- In a drone's three-axis gimbal, this part carries the tilt motor and camera from the roll motor.
- Datum: the roll axis on the roll motor's front face; x forward, y left.
- Roll motor: face 20 mm across, M2 threads 6 mm above and below the axis.
- Tilt motor: same threads; its back lies at y -33.5, its axis at x 33, level with the roll axis.
- Leads pass through the middle of both motors, each in a grommet for a 5.5 mm hole.
- The gimbal pans by ±27° about an upright axis at x 25, and this part rolls by ±45°. The drone's chin, from 11 mm below the roll axis down, is a wall at x -7 that does neither.
- Load: camera and tilt motor, 120 g, at 3 g any way in a hard landing.
- 4,000 a year, in rain and sun.

The two motors face ways at right angles, so the shortest link is one bent strip: 2.5 mm aluminium 5052, 20 mm wide like the motors, with round ends.

The chin decides the bend. With an ordinary 2.5 mm inner radius the outside corner would swing about 5 mm into the chin at 27° of pan. A 20 mm inner radius cuts that corner off, and the arm passes with about 1 mm to spare.

Each end has a 5.5 mm hole for the leads' grommet and two 2.5 mm holes for M2 screws. Across these holes 9.5 mm of width remains. The landing load bends the strip most when it comes sideways: 0.12 × 3 × 9.81 = 3.5 N on a 33 mm lever, and 120 N mm / 9.9 mm³ = 12 MPa. The thickness is there for stiffness, not strength.

The model, in CadQuery:

```python
"""Roll arm. It is drawn from the brief's datum, but with x left, y back and z up. The places of camera and motors are in the drone's own axes: x forward, y left and z up, from a point under its feet."""

import cadquery as cq

SIDES = (1, -1)

CAMERA_X = 124
CAMERA_Y = 2.5
CAMERA_Z = 30
CAMERA_W = 52
GIMBAL_D = 20
GIMBAL_H = 10
GIMBAL_T = 2.5
ROLL_BEND = 20  # the roll arm's sweep keeps it ahead of the chin at every pan angle
ROLL_MOTOR = (81, 0, CAMERA_Z)
TILT_MOTOR = (CAMERA_X, CAMERA_Y - CAMERA_W / 2 - GIMBAL_H, CAMERA_Z)
STATOR_SCREWS = [(0, s * 6) for s in SIDES]
LEAD_HOLE = 5.5  # for the bushes round the gimbal's leads

reach = -TILT_MOTOR[1]
drop = CAMERA_X - ROLL_MOTOR[0] - GIMBAL_H
bend = ROLL_BEND

t, r = GIMBAL_T, GIMBAL_D / 2
arm = (
    cq.Workplane("XY")
    .moveTo(0, 0)
    .lineTo(-reach + bend, 0)
    .tangentArcPoint((-reach - t, -t - bend), relative=False)
    .lineTo(-reach - t, -drop)
    .lineTo(-reach, -drop)
    .lineTo(-reach, -t - bend)
    .tangentArcPoint((-reach + bend, -t), relative=False)
    .lineTo(0, -t)
    .close()
    .extrude(r, both=True)
)
for place in (cq.Plane((0, 0, 0), (1, 0, 0), (0, 1, 0)), cq.Plane((-reach - t, -drop, 0), (0, 1, 0), (-1, 0, 0))):
    arm = (
        arm.union(cq.Workplane(place).circle(r).extrude(-t))
        .cut(cq.Workplane(place).pushPoints(STATOR_SCREWS).circle(2.5 / 2).extrude(-t))
        .cut(cq.Workplane(place).circle(LEAD_HOLE / 2).extrude(-t))
    )

result = arm
```
